Twenty lamp boxes a year need a frame that carries everything, lifts 35 N by its handle and takes a 50 N pull at the mains inlet. From the table under the cover's front middle (x right, y back, z up), the cover is 131.6 wide inside, 264 long, z 8 to 153.8, with M3 screws at (y30,z18), (y184,z18) each side and M4 handle screws at y46, y218. Front (x,z): drawer plate 60x72 at (-24,76) with a 10 mm tab at x-10 down to z28.5, rocker 13x19.2 (29,28), potentiometer M7 (27,60), its tab (20.5,60), indicator 6 (-24,120), M3 (-24,18). Rear: 80 mm fan that blows out, M4 at 71.5 square (20,104), inlet 32x27.5 (-42,104) with screws ±20 in z, earth M4 (-30,52). Floor (x,y), M3: supply 77x117 about (0,178.5), lamp house (-55,14), (7,14), bulkhead (±35,77), feet (±55,28), (±55,236); 4.8 mm wire saddles (-56,125), (-56,165), (-56,205), (-50,60), (-24,42), (6,42), (56,125), (56,205).

I make floor, front and rear from one blank of 1.52 mm steel DC01, cut by laser and bent, so the panels can't shift against each other and earth runs through one sheet. Paint must stay off round the earth stud inside, and under the floor at the four screws of lamp house and bulkhead, whose toothed washers earth those parts.

Flat panels would flex when a mains plug is pulled with 50 N. Both are therefore turned in by 14 mm at sides and top. The floor has lips 16 mm high, which also take the cover's screws. From each top flange a stay 22 mm wide reaches under a handle screw, so the handle lifts the frame and not just the cover.

At 131.4 mm over the flanges, the frame leaves the cover 0.1 mm a side. The drawer's window is 1 mm larger than its plate all round, to absorb the errors of bends and paint. Slits at the flange ends let each bend close without tearing.

The floor has no air slots, and every hole in it is filled by a screw or saddle, so only the 4 mm notches at its corners stay open. Holes for clinched parts are drilled after bending.

The model, in CadQuery:

```python
"""Chassis."""

import cadquery as cq

CLEARANCE = {2: 2.4, 3: 3.4, 4: 4.5, 8: 9}
BOX_W = 134
BOX_D = 264
BOX_H = 147
FOOT_HEIGHT = 8
COVER_T = 1.21
COVER_BEND = 5
SHEET_T = 1.52
SHEET_BEND = 1.6
COVER_GAP = 0.1  # at legs that give
PANEL_GAP = 0.4  # between the cover and the panels' edges
LOOSE_HOLE = 4  # for M3 through two bent pieces
CLINCH = {3: (4.2, 6.3, 1.5), 4: (5.4, 7.9, 2)}  # self-clinching nuts and standoffs by thread: hole, diameter, height
PANEL_Y = 2
CHASSIS_W = BOX_W - 2 * (COVER_T + COVER_GAP)
PANEL_W, CHASSIS_H = BOX_W - 2 * (COVER_T + PANEL_GAP), BOX_H - COVER_T - PANEL_GAP
REAR_Y = BOX_D - PANEL_Y
LIP_H = 16
RELIEF = 2  # slits at the ends of the panels' flanges
SET_BACK = SHEET_BEND + SHEET_T + 1  # of reliefs and corner notches, from a flange's outer face
RELIEF_X = CHASSIS_W / 2 - SET_BACK
LIP_Y = (PANEL_Y + SET_BACK, REAR_Y - SET_BACK)
FLANGE = 14  # both panels are turned in at their sides and tops
SIDE_FLANGE_Z = (27, 143)
TOP_FLANGE_W = 112
STAY_W, STAY_PAST, STAY_R = 22, 8, 3  # a stay from each top flange is clamped under the cover by a handle screw
BOX_TOP = FOOT_HEIGHT + BOX_H
CEILING_Z = BOX_TOP - COVER_T
COVER_SCREW_Y, COVER_SCREW_Z = (30, 184), 18
FEET = [(x, y) for x in (-55, 55) for y in (28, 236)]
LAMP_X, LAMP_Z = -24, 72
DRAWER_W = 60
DRAWER_H = 72
DRAWER_R = 7
DRAWER_Z = 76
LED_Z = 120
LED_HOLE = 6
PANEL_SCREW_Z = 18
DIMMER_X = 27
DIMMER_Z = 60
POT_HOLE = 7.3
POT_TAB = 6.5
POT_TAB_HOLE = 2.6
SWITCH_X = 29
SWITCH_Z = 28
SWITCH_CUT = (13, 19.2)
FAN_X = 20
FAN_Z = 104
FAN_PITCH = 71.5
GRILLE = [(-24, 56), (-16, 68), (-8, 74), (0, 76), (8, 74), (16, 68), (24, 56)]  # height from the fan's axis and length of each slot
VENT_W = 4
INLET_X = -42
INLET_Z = 104
INLET_CUT = (32, 27.5, 2)  # IEC 60320 C14
INLET_SCREW = 20
EARTH_X = -30
EARTH_Z = 52
SUPPLY_Y = 178.5
SUPPLY_PITCH = (77, 117)
HANDLE_PITCH = 172
SADDLE_HOLE = 4.8
STRIP_X, CROSSING_Y = 56, 42  # mains runs beside the supply on the left and crosses the floor under the lamp house; the fan's leads run on the right
MAINS_GROMMET = (-50, 24)
SADDLES = [*[(-STRIP_X, y, 0) for y in (125, 165, 205)], (MAINS_GROMMET[0], 60, 0), *[(x, CROSSING_Y, 90) for x in (-24, 6)], *[(STRIP_X, y, 0) for y in (125, 205)]]
DRAWER_GAP = 1  # all round in its window; the lamp house that carries the drawer, two bends and paint take 0.9 at the worst
LOCK_X = 14
LOCK_Z = 33.5
LOCK_TAB = 10
HOUSE_SCREWS = [(LAMP_X + side * 31, 14) for side in (-1, 1)]  # their tips stand beside the drawer's way
BULKHEAD_SCREWS = [(side * 35, 77) for side in (-1, 1)]
SIDES = (-1, 1)


def corners(width, depth, x=0, y=0):
    return [(x + i * width / 2, y + j * depth / 2) for i in SIDES for j in SIDES]


def block(x0, x1, y0, y1, z0, z1):
    middle = ((x0 + x1) / 2, (y0 + y1) / 2, (z0 + z1) / 2)
    return cq.Workplane("XY", origin=middle).box(abs(x1 - x0), abs(y1 - y0), abs(z1 - z0))


SUPPLY_SCREWS = corners(*SUPPLY_PITCH, y=SUPPLY_Y)
PANEL_HOLES = {"indicator": (LAMP_X, LED_Z, LED_HOLE), "panel screw": (LAMP_X, PANEL_SCREW_Z, LOOSE_HOLE), "dimmer": (DIMMER_X, DIMMER_Z, POT_HOLE), "its tab": (DIMMER_X - POT_TAB, DIMMER_Z, POT_TAB_HOLE)}
FLOOR_HOLES = {"screws of supply, lamp house and bulkhead": (SUPPLY_SCREWS + HOUSE_SCREWS + BULKHEAD_SCREWS, LOOSE_HOLE), "wire saddles": ([(x, y) for x, y, turn in SADDLES], SADDLE_HOLE)}
FAN_SCREWS = corners(FAN_PITCH, FAN_PITCH, FAN_X, FAN_Z)
INLET_SCREWS = [(INLET_X, INLET_Z + side * INLET_SCREW) for side in SIDES]
HANDLE_Y = [(BOX_D + side * HANDLE_PITCH) / 2 for side in SIDES]
STAY_L = HANDLE_Y[0] + STAY_PAST - PANEL_Y


def channel(plan, width, height, thickness, bend):
    """A U of sheet drawn on plan, open toward +y, its web's outer face on y = 0."""
    x, r = width / 2, bend + thickness
    return (
        plan.moveTo(-x, height)
        .lineTo(-x, r)
        .tangentArcPoint((-x + r, 0), relative=False)
        .lineTo(x - r, 0)
        .tangentArcPoint((x, r), relative=False)
        .lineTo(x, height)
        .lineTo(x - thickness, height)
        .lineTo(x - thickness, r)
        .tangentArcPoint((x - r, thickness), relative=False)
        .lineTo(-x + r, thickness)
        .tangentArcPoint((-x + thickness, r), relative=False)
        .lineTo(-x + thickness, height)
        .close()
    )


def drawer_outline(gap=0):
    """The drawer's plate with its tab, from the lamp's axis, as (x, z, radius); with a gap, its window."""
    side, top, bottom = DRAWER_W / 2 + gap, DRAWER_Z + DRAWER_H / 2 + gap - LAMP_Z, DRAWER_Z - DRAWER_H / 2 - gap - LAMP_Z
    tab, tip = LOCK_TAB / 2 + gap, LOCK_Z - LOCK_TAB / 2 - gap - LAMP_Z
    corner, root, end = DRAWER_R + gap, 1.5 - gap, 4 + gap
    return [(-side, bottom, corner), (LOCK_X - tab, bottom, root), (LOCK_X - tab, tip, end), (LOCK_X + tab, tip, end), (LOCK_X + tab, bottom, root), (side, bottom, corner), (side, top, corner), (-side, top, corner)]


chassis = (
    channel(cq.Workplane("YZ", origin=(0, BOX_D / 2, FOOT_HEIGHT)), REAR_Y - PANEL_Y, CHASSIS_H, SHEET_T, SHEET_BEND)
    .extrude(PANEL_W / 2, both=True)
    .edges("|Y")
    .edges(">Z")
    .fillet(COVER_BEND)
)
for side in SIDES:  # room for lips and flanges, with their reliefs
    chassis = chassis.cut(block(side * RELIEF_X, side * BOX_W, 0, BOX_D, 0, FOOT_HEIGHT + SET_BACK))
    chassis = chassis.cut(block(side * RELIEF_X, side * BOX_W, 0, BOX_D, SIDE_FLANGE_Z[0] - RELIEF, SIDE_FLANGE_Z[1] + RELIEF))
chassis = chassis.cut(block(-TOP_FLANGE_W / 2 - RELIEF, TOP_FLANGE_W / 2 + RELIEF, 0, BOX_D, CEILING_Z - SET_BACK, BOX_TOP))

# top flanges and their stays
ceiling = cq.Plane(origin=(0, BOX_D / 2, CEILING_Z), xDir=(0, -1, 0), normal=(1, 0, 0))
top_flanges = channel(cq.Workplane(ceiling), REAR_Y - PANEL_Y, FLANGE, SHEET_T, SHEET_BEND).extrude(TOP_FLANGE_W / 2, both=True)
stays = (
    cq.Workplane("XY", origin=(0, 0, CEILING_Z))
    .pushPoints([(0, PANEL_Y), (0, REAR_Y)])
    .rect(STAY_W, 2 * STAY_L)
    .extrude(-SHEET_T)
    .edges("|Z")
    .fillet(STAY_R)
)
opening = (
    cq.Workplane("XY", origin=(0, BOX_D / 2, CEILING_Z))
    .rect(BOX_W, REAR_Y - PANEL_Y - 2 * FLANGE)
    .extrude(-SHEET_T)
    .cut(stays)
)
handle_holes = (
    cq.Workplane("XY", origin=(0, 0, CEILING_Z))
    .pushPoints([(0, y) for y in HANDLE_Y])
    .circle(CLINCH[4][0] / 2)
    .extrude(-SHEET_T)
)
chassis = chassis.union(top_flanges.cut(opening).cut(handle_holes))

# side flanges
for y, way in ((PANEL_Y, 1), (REAR_Y, -1)):
    plan = cq.Workplane(cq.Plane(origin=(0, y, SIDE_FLANGE_Z[0]), xDir=(way, 0, 0), normal=(0, 0, 1)))
    chassis = chassis.union(channel(plan, CHASSIS_W, FLANGE, SHEET_T, SHEET_BEND).extrude(SIDE_FLANGE_Z[1] - SIDE_FLANGE_Z[0]))

# lips
lips = channel(cq.Workplane("XZ", origin=(0, LIP_Y[1], FOOT_HEIGHT)), CHASSIS_W, LIP_H, SHEET_T, SHEET_BEND).extrude(LIP_Y[1] - LIP_Y[0])
chassis = chassis.union(lips)

# front panel
outline = drawer_outline(DRAWER_GAP)
window = (
    cq.Workplane("XZ", origin=(LAMP_X, PANEL_Y, LAMP_Z))
    .polyline([(x, z) for x, z, r in outline])
    .close()
    .extrude(-SHEET_T)
)
for x, z, r in outline:
    corner = (LAMP_X + x, PANEL_Y + SHEET_T / 2, LAMP_Z + z)
    window = window.edges("|Y").edges(cq.selectors.NearestToPointSelector(corner)).fillet(r)
front = cq.Workplane("XZ", origin=(0, PANEL_Y, 0)).pushPoints([(SWITCH_X, SWITCH_Z)]).rect(*SWITCH_CUT)
for x, z, d in PANEL_HOLES.values():
    front = front.pushPoints([(x, z)]).circle(d / 2)
chassis = chassis.cut(window).cut(front.extrude(-SHEET_T))

# rear panel
inlet = (
    cq.Workplane("XZ", origin=(INLET_X, REAR_Y, INLET_Z))
    .rect(*INLET_CUT[:2])
    .extrude(SHEET_T)
    .edges("|Y")
    .fillet(INLET_CUT[2])
)
rear = cq.Workplane("XZ", origin=(0, REAR_Y, 0))
for z, length in GRILLE:
    rear = rear.pushPoints([(FAN_X, FAN_Z + z)]).slot2D(length, VENT_W)
for places, d in ((FAN_SCREWS, CLEARANCE[4]), (INLET_SCREWS, CLEARANCE[3]), ([(EARTH_X, EARTH_Z)], 4)):
    rear = rear.pushPoints(places).circle(d / 2)
chassis = chassis.cut(inlet).cut(rear.extrude(SHEET_T))

# floor: it has no vent, and a screw or saddle fills each hole
floor = cq.Workplane("XY", origin=(0, 0, FOOT_HEIGHT))
for places, d in (*FLOOR_HOLES.values(), (FEET, CLINCH[3][0])):
    floor = floor.pushPoints(places).circle(d / 2)
chassis = chassis.cut(floor.extrude(SHEET_T))

# cover screws, through both lips
cover_holes = (
    cq.Workplane("YZ")
    .pushPoints([(y, COVER_SCREW_Z) for y in COVER_SCREW_Y])
    .circle(CLINCH[3][0] / 2)
    .extrude(BOX_W / 2, both=True)
)
chassis = chassis.cut(cover_holes)

result = chassis
```
